An adjusting screw sets the spring force in a robot tool slide and must not creep under vibration.

- The screw is M8 x 1 and normally stands 7 mm out of a flat steel face. It may be set up to 2 mm further in.
- A 4 mm key goes into the screw's end and has to hold it while this piece is tightened.
- The face ends 9 mm from the screw's axis on the nearest side.
- Up to 475 N of spring force pushes the screw outward.
- It is exposed on the outside of the slide, where cables and hands pass, in a dry workshop.
- Each slide has two, so 600 are needed a year.

Cables pass here, so I want a small round nut and no hexagon. It is made from C45 bar: two flats are milled on the end of the bar, then the nut is turned, tapped and parted off, and the bearing face is cleaned up. Nickel plating protects it.

It is 12 mm in diameter, so it lies wholly on the face, which ends 9 mm from the axis. A height of 7 mm makes the screw end flush at its normal setting; set 2 mm further in, it still has 4 full turns of thread. The hole goes right through, so the key reaches the screw while a spanner turns the nut. The outer rim is rounded to 1.5 mm.

The flats are 10 mm apart, for a common spanner. That leaves a wall of only 1 mm there, so it must be tightened with care.

The model, in CadQuery:

```python
"""Lock nut. A round nut with two flats; it bears at z = 0."""

import cadquery as cq

M8_FINE_D = 8
lock_nut_d, lock_nut_height, lock_nut_r = 12, 7, 1.5
lock_nut_af = 10

flats = cq.Workplane("XY").box(
    lock_nut_af, 2 * lock_nut_d, lock_nut_height, centered=(True, True, False)
)

nut = (
    cq.Workplane("XY")
    .circle(lock_nut_d / 2)
    .extrude(lock_nut_height)
    .faces(">Z")
    .edges()
    .fillet(lock_nut_r)
    .intersect(flats)
    .faces(">Z")
    .workplane(origin=(0, 0, lock_nut_height))
    .hole(M8_FINE_D)
)

result = nut
```
